Small pinion wanted for the motor of an electric gripper. Distances are from the motor's front face, in mm.

The motor shaft is 3 mm across and ends at 7.2, with a flat 1.2 from its axis over the last 4. A fixed plate covers the motor up to 3, and a cover closes the room at 8.

The pinion drives an acetal idler of 46 teeth, module 0.5, 20 degrees, no profile shift, from 3.5 to 6.5, at 14.7 centre distance. The idler must turn 46/12 times slower.

The motor gives 26 mN m all day and 38 mN m for moments, at up to 7,500 rpm, and reverses at every grip. The room is dry and lightly greased. The pinion may stay on the motor for good and be replaced with it. 3,000 a year.

Twelve teeth of module 0.5 would be undercut at 20 degrees, which needs a shift of about 0.3 to avoid. A shift of 0.4 does that and thickens the roots, and it sets the centre distance at 14.7 mm. The tips reach 7.4 mm.

It is 4 mm long, from 3.2 to 7.2 mm, so it covers the idler's face at both sides and clears the plate by 0.2 mm. The bore is 3.04 mm, with a flat that carries the reversals. About 1 mm of metal remains between bore and tooth root. The small gap takes a retaining compound, so no set screw weakens so small a part.

The load is 26 / 3 = 9 N on the teeth all day and 38 / 3 = 13 N for moments, which brass bears easily. It is turned from bar, broached and hobbed along its whole length.

The part in CadQuery (millimetres):

```python
"""Motor pinion. Its end towards the motor is on z = 0, 3.2 mm from the motor's front face."""

import math
import cadquery as cq

PLAY = 0.02  # round the shaft, and at its flat
MODULE, PRESSURE_ANGLE, BACKLASH = 0.5, 20, 0.04
SHIFT = 0.4  # profile shift
MOTOR_TEETH = 12
LEAD = math.pi * MODULE
MOTOR_SHAFT = 3
MOTOR_PINION_L, MOTOR_FLAT = 4, 1.2  # the flat from the axis


def tip_d(teeth, shift=0):
    return MODULE * (teeth + 2 + 2 * shift)


def gear_outline(teeth, shift=0, backlash=BACKLASH):
    """Involute teeth, the first on +X."""
    alpha, pitch_r = math.radians(PRESSURE_ANGLE), MODULE * teeth / 2
    base, tip = pitch_r * math.cos(alpha), tip_d(teeth, shift) / 2
    root = tip - 2.25 * MODULE
    start = max(base, root)
    thick = LEAD / 2 + 2 * shift * MODULE * math.tan(alpha) - backlash

    def flank(r, side, tooth=0):
        roll = math.acos(min(base / r, 1))
        half = thick / (2 * pitch_r) + math.tan(alpha) - alpha - math.tan(roll) + roll
        angle = 2 * math.pi * tooth / teeth + side * half
        return r * math.cos(angle), r * math.sin(angle)

    middle = (start + tip) / 2
    outline = cq.Workplane("XY").moveTo(*flank(root, -1))
    for tooth in range(teeth):
        if root < start:
            outline = outline.lineTo(*flank(start, -1, tooth))
        outline = (
            outline.threePointArc(flank(middle, -1, tooth), flank(tip, -1, tooth))
            .radiusArc(flank(tip, 1, tooth), -tip)
            .threePointArc(flank(middle, 1, tooth), flank(start, 1, tooth))
        )
        if root < start:
            outline = outline.lineTo(*flank(root, 1, tooth))
        outline = outline.radiusArc(flank(root, -1, (tooth + 1) % teeth), -root)
    return outline.close()


def flatted_bore(d, flat):
    x = flat + PLAY
    y = math.sqrt((d / 2) ** 2 - x**2)
    return (
        cq.Workplane("XY")
        .moveTo(x, -y)
        .lineTo(x, y)
        .threePointArc((-d / 2, 0), (x, -y))
        .close()
    )


bore = flatted_bore(MOTOR_SHAFT + 2 * PLAY, MOTOR_FLAT).extrude(MOTOR_PINION_L)
result = gear_outline(MOTOR_TEETH, SHIFT).extrude(MOTOR_PINION_L).cut(bore)
```
